Rain and spray must stay out of a drone's electronics bay, which is closed by a thin plastic canopy that comes off for service. The seal under its rim is wanted, 1,000 a year.

Sizes are from the bay's centre.

- The rim has twelve sides, alternately 157 and 154 mm out, and is about 2.2 mm wide.
- It faces a flat ledge that runs from 146 to 158 mm at the first six sides and from 143 to 155 mm at the others.
- Four screws at radius 135 mm pull the canopy's feet, 14 mm across, hard onto lobes of the ledge, which reach inwards under them. That leaves a gap of 1.2 mm under the rim.
- The feet stand behind sides of the 154 mm kind and must stay free.
- The middle of the front and rear sides is 145 mm from the nearest screw, and the canopy bends easily there.
- IP64, sunlight, repeated opening.

The canopy can't press hard so far from its screws, so softness decides. Solid rubber would lift the rim between the screws. I choose closed-cell EPDM foam of the softest grade, ASTM D1056 2A0. It yields under 14 kPa at a quarter of its thickness, keeps water out by itself and stands weather.

A 2 mm sheet in the 1.2 mm gap is squeezed by 40 %. Where the rim bows upwards there is still some squeeze in hand, though how much is left at front and rear needs a test.

The ring follows the rim's twelve sides. Its edge lies 0.5 mm inside the rim's, at 156.5 and 153.5 mm, so that no foam shows. It is 6 mm wide, far more than the rim, because a narrower strip would be hard to lay and glue straight. Its inner edge still clears the screw feet by 5.5 mm.

A steel-rule die cuts it from sheet in one stroke.

The model, in CadQuery:

```python
"""Canopy gasket. Soft closed-cell EPDM foam, ASTM D1056 2A0, which the canopy's thin roof can squeeze all round."""

from math import cos, radians, sin
import cadquery as cq

ARMS = range(6)  # the drone's arms, anticlockwise from the right-hand one; the six farther sides face them
ARM_STEP = 60
GASKET_T = 2
GASKET_FLATS = (156.5, 153.5)
GASKET_W = 6


def twelve_sided(flats, less=0):
    """The body's outline: six faces for the arms and six between them."""
    to_arm, between = flats[0] - less, flats[1] - less
    half = (between - to_arm * cos(radians(30))) / sin(radians(30))
    corners = []
    for k in ARMS:
        c, s = cos(radians(ARM_STEP * k)), sin(radians(ARM_STEP * k))
        for side in (-1, 1):
            corners.append((to_arm * c - side * half * s, to_arm * s + side * half * c))
    return corners


result = (
    cq.Workplane("XY")
    .polyline(twelve_sided(GASKET_FLATS)).close()
    .polyline(twelve_sided(GASKET_FLATS, less=GASKET_W)).close()
    .extrude(GASKET_T)
)
```
